The bobbin carries a solenoid's winding and the feet of its two power terminals. Datum: the face of the steel washer at the valve's side, on the coil's axis; z away from the valve, y up.

- Core 22.0 across, through the middle.
- A second washer at z = 41.2.
- Steel can, 41.4 inside and 45 outside, with a slot 8 wide on top, open toward the valve.
- Winding: 1,513 turns of wire 0.44 over its enamel.
- Power terminals 0.8 thick, centred at x = ±9. Their tails are 3.08 wide, centred at z = -1.8, and end at y = 24.2. They must stand firm while the wire is soldered on.
- An earth blade, 3.08 wide, passes at x = 0, z = -0.8 to 0.

The wound bobbin slides into the can, then plastic is moulded round it. The winding may reach 120 °C. 60,000 a year.

Glass-filled PA6 stands the heat and the later moulding. The barrel is 24.4 outside and about 1 mm thick, with its bore drafted from 22.2 in the middle to both ends, so the core slides through.

The cheeks are 39.6 across, 0.9 and 1.2 thick. Between them are 39.1 mm, room for 89 turns of 0.439. Seventeen layers build 7.46 mm, just inside the cheeks' rim.

The thicker cheek has two grooves 0.45 deep that lead the wire's ends up past the winding. A neck 6 wide takes it out through the can's slot to a block 22 wide. The block starts at y = 23.3, 0.8 mm clear of the can. Its two pockets are 3.0 wide, so the 3.08 tails press in and stand by themselves for soldering. A notch in the middle lets the earth blade past.

The model, in CadQuery:

```python
"""Bobbin. One cheek carries a block with a pocket for each power terminal, and has a groove for each lead."""

from math import radians, tan
import cadquery as cq

DRAFT = 0.6
AXIS_Z = 23.5
FLANGE_T = 4.2
CAN_L = 53
CAN_RIM = 0.4
FLUX_T = 3
COIL_BORE = 22.2
COIL_SEAL_GAP = 1.2
FLUX_AT = [FLANGE_T + COIL_SEAL_GAP, CAN_L - CAN_RIM - FLUX_T]
BOBBIN_AT = FLUX_AT[0] + FLUX_T
BOBBIN_L, BOBBIN_D, WINDING_D = FLUX_AT[1] - BOBBIN_AT, 24.4, 39.5
CHEEK_D, CHEEK_T, LEAD_CHEEK_T = 39.6, 0.9, 1.2
BLOCK_W, BLOCK_L, BLOCK_FROM, BLOCK_TO, BLOCK_NECK = 22, 5.6, 23.3, 27.3, 6  # terminal block
LEAD_W, LEAD_T, LEAD_X = 0.6, 0.45, 1
PLUG_AT = 17
DECK_Z = 63
DECK_H = DECK_Z - AXIS_Z
COVER = 1.1
BLADE_T = 0.8
BLADE_OFFSET = 9
TAIL_X = 10.4
TAIL_SLOT = 3
TAIL_W, TAIL_Z = TAIL_SLOT + 0.08, PLUG_AT - TAIL_X - BOBBIN_AT
TAG_UP = BLOCK_TO + 1
TAIL_END = BLOCK_FROM + 0.9


def revolved(*corners):
    """A section of (diameter, z) corners, revolved about the z axis."""
    return (
        cq.Workplane("XZ")
        .polyline([(d / 2, z) for d, z in corners])
        .close()
        .revolve(360, (0, 0, 0), (0, 1, 0))
    )


def drafted(length):
    """What a moulded diameter gains over that length."""
    return 2 * length * tan(radians(DRAFT))


def make_leads():
    """The wire's start and end, as the room they take up the cheek's grooves."""
    leads = cq.Workplane("XY")
    for side, start in ((1, BOBBIN_D / 2), (-1, WINDING_D / 2 - LEAD_W)):
        lead = (
            cq.Workplane("XY", origin=(0, 0, LEAD_CHEEK_T))
            .center(side * (LEAD_X + LEAD_W / 2), (start + TAG_UP) / 2)
            .rect(LEAD_W, TAG_UP - start)
            .extrude(-LEAD_T)
        )
        leads = leads.add(lead)
    return leads.combine()


def make_winding_room():
    """The room between the bobbin's drafted cheeks, out past the terminal block."""
    lean = drafted(2 * DECK_H - BOBBIN_D) / 4
    return revolved(
        (BOBBIN_D, LEAD_CHEEK_T),
        (2 * DECK_H, LEAD_CHEEK_T - lean),
        (2 * DECK_H, BOBBIN_L - CHEEK_T + lean),
        (BOBBIN_D, BOBBIN_L - CHEEK_T),
    )


def make_terminal_pockets():
    return (
        cq.Workplane("XY", origin=(0, TAIL_END + BLOCK_L / 2, TAIL_Z))
        .pushPoints([(-BLADE_OFFSET, 0), (BLADE_OFFSET, 0)])
        .box(BLADE_T, BLOCK_L, TAIL_SLOT)
    )


mouth = COIL_BORE + drafted(BOBBIN_L / 2)
cheeks = cq.Workplane("XY").circle(CHEEK_D / 2).extrude(BOBBIN_L)
neck = (
    cq.Workplane("XY")
    .center(0, (BLOCK_FROM + 1) / 2)
    .rect(BLOCK_NECK, BLOCK_FROM + 1)
    .extrude(LEAD_CHEEK_T)
)
block = (
    cq.Workplane("XY", origin=(0, (BLOCK_FROM + BLOCK_TO) / 2, LEAD_CHEEK_T))
    .rect(BLOCK_W, BLOCK_TO - BLOCK_FROM)
    .extrude(-BLOCK_L, taper=DRAFT)
)
# the earth terminal leans in this notch
notch = (
    cq.Workplane("XY", origin=(0, BLOCK_TO, 0))
    .rect(TAIL_W + 2 * COVER, 2 * BLOCK_L)
    .extrude(-BLOCK_L, taper=-DRAFT)
)
bore = revolved((0, 0), (mouth, 0), (COIL_BORE, BOBBIN_L / 2), (mouth, BOBBIN_L), (0, BOBBIN_L))

result = (
    cheeks.union(neck)
    .union(block)
    .cut(notch)
    .cut(bore)
    .cut(make_winding_room())
    .cut(make_leads())
    .cut(make_terminal_pockets())
)
```
